A wall-hung braking resistor sheds up to 2.9 kW by natural draught. This part closes the front and both sides of its frame and comes off for service.

Sizes are from the frame's centre plane, the wall and mid-height.
- Frame: 337 mm wide over its sides, 480 mm high, front lips 178 mm from the wall.
- M5 threads in each side of the frame: 12 mm from the wall at heights 0 and ±220, and 95 mm from the wall at ±220. The frame's bends scatter by about half a millimetre.
- Wall flanges 1.5 mm thick, with a 1.5 mm inside bend radius, run outward along both sides.
- Wall-bolt washers begin 179 mm from the centre plane.
- No opening may pass a 12.5 mm ball; air must pass freely.
- A triangular warning label, 50 mm a side, goes low on the middle of the front. It has a 5.5 mm hole, which lies on the centre plane 220 mm below mid-height.
- The part may reach 135 °C.
- 1,500 a year.

Front and sides are one sheet of 1.5 mm galvanised steel, punched flat and folded twice, so the whole cover slides off forwards. Outside it is 340 mm wide and 180 mm from the wall. Its rear edges stop 3 mm from the wall, clear of the flanges' bend radius.

Slots of 10 × 30 mm stop the ball. On the front they stand in 23 columns 12.5 mm apart, alternate columns shifted by half a pitch. That opens about half the face and leaves 2.5 mm webs, wider than the sheet is thick. The sides have 11 columns at 13 mm. The three middle front columns stop short to leave a patch without slots for the label.

The ten side holes are 6.6 mm for M5 screws, which takes up the frame's scatter. Five 5.5 mm holes also stand near the front's border; the lower middle one lies behind the label's own hole.

The model, in CadQuery:

```python
"""Hood."""

import cadquery as cq

SHEET = 1.5
WIDTH, HEIGHT, DEPTH = 340, 480, 180
SLOT_L, SLOT_W, SLOT_PITCH = 30, 10, 33
FRONT_PITCH, SIDE_PITCH = 12.5, 13
BORDER, FRONT_HOLE = 20, 5.5
REAR_SCREW_Y, CARRIER_SCREW_Y = -12, -95
HOOD_HOLE = 6.6  # wide for its M5 screws, to take up the scatter of the frame's bends
HOOD_REAR = -2 * SHEET
MID_Y = -DEPTH / 2
SCREW_Z = HEIGHT / 2 - BORDER
REAR_SCREWS = [(REAR_SCREW_Y, z) for z in (-SCREW_Z, 0, SCREW_Z)]
CARRIER_SCREWS = [(CARRIER_SCREW_Y, z) for z in (-SCREW_Z, SCREW_Z)]
FRONT_HOLES = [(s * (WIDTH / 2 - BORDER), z) for s in (-1, 1) for z in (-SCREW_Z, SCREW_Z)] + [(0, -SCREW_Z)]


def spaced(count, pitch):
    return [(i - (count - 1) / 2) * pitch for i in range(count)]


PATCH_Z = -165
SHORT_SLOT = (0, PATCH_Z + SLOT_W)
FRONT_SLOTS = [(x, z) for i, x in enumerate(spaced(23, FRONT_PITCH)) for z in spaced(12 + i % 2, SLOT_PITCH)
               if abs(x) > FRONT_PITCH or z > PATCH_Z]
SIDE_SLOTS = [(MID_Y + y, z) for i, y in enumerate(spaced(11, SIDE_PITCH))
              for z in spaced(11 if y == -SIDE_PITCH else 13 - i % 2, SLOT_PITCH)]  # short beside the carrier screws


def folded_block(inset, radius):
    """Block from the hood's front to its rear edge, inset from the outside, with rounded front corners."""
    return (
        cq.Workplane("XY", origin=(0, inset - DEPTH, 0))
        .box(WIDTH - 2 * inset, DEPTH + HOOD_REAR - inset, HEIGHT, centered=(True, False, True))
        .edges("|Z").edges("<Y").fillet(radius)
    )


# the inside radius is one thickness
hood = folded_block(0, 2 * SHEET).cut(folded_block(SHEET, SHEET))

hood = (
    hood.copyWorkplane(cq.Workplane("XZ", origin=(0, -DEPTH, 0)))
    .pushPoints(FRONT_SLOTS).rect(SLOT_W, SLOT_L)
    .pushPoints([SHORT_SLOT]).rect(SLOT_W, SLOT_W)
    .pushPoints(FRONT_HOLES).circle(FRONT_HOLE / 2)
    .cutBlind(-SHEET)
)

hood = (
    hood.copyWorkplane(cq.Workplane("YZ", origin=(-WIDTH / 2, 0, 0)))
    .pushPoints(SIDE_SLOTS).rect(SLOT_W, SLOT_L)
    .pushPoints(REAR_SCREWS + CARRIER_SCREWS).circle(HOOD_HOLE / 2)
    .cutBlind(WIDTH)
)

result = hood
```
